- Each tape lane of a placement machine has a driven wheel that pulls cover film off the tape. This part is the wheel's gripping surface.
- Wheel: an acetal sleeve, 21.0 mm across and 13.5 long, tapering by 0.06 mm a side towards its ends. A 22 mm disc turns against each end.
- A free-running counter wheel, 20 mm across and 10 wide, presses the film on with 3.7 N. It is sprung, and its axle works 24 to 25 mm from the sleeve's axis.
- The drive slips at about 2.5 N of film pull. The film must not slip before that.
- Film: polyester, 5.4 mm wide on most lanes, with traces of adhesive.
- Must be replaceable without glue.
- 27 in a machine, 16,200 a year.

The film must hold at more than 2.5 N with only 3.7 N pressing on it, so the surface needs friction above 0.68. Soft silicone gives about 0.8, or 3 N at the nip alone, and the film's wrap adds to that. Film adhesive also comes off silicone easily.

The shape is a plain ring, so it is cut from extruded tube of 60 Shore A, with no mould.

A 20 mm bore stretches 5% over the 21 mm sleeve. That squeezes it on with roughly 40 N in all, enough to carry the film's pull without glue, and it peels off by hand. The tube is 28 mm outside, about 28.8 once stretched, and the sprung counter wheel takes up the difference.

A width of 11 mm covers the 10 mm counter wheel and stays 1.25 mm short of the discs at each end.

The model, in CadQuery:

```python
"""Peel tyre. It grips the film harder than the clutch drives, so that the clutch is what slips."""

import cadquery as cq

WHEEL_R = 14
TYRE_BORE = 20
TYRE_W = 11

outside = 2 * WHEEL_R
bore = TYRE_BORE
start = -TYRE_W / 2

result = (
    cq.Workplane("XY")
    .workplane(offset=start)
    .circle(outside / 2)
    .circle(bore / 2)
    .extrude(TYRE_W)
)
```
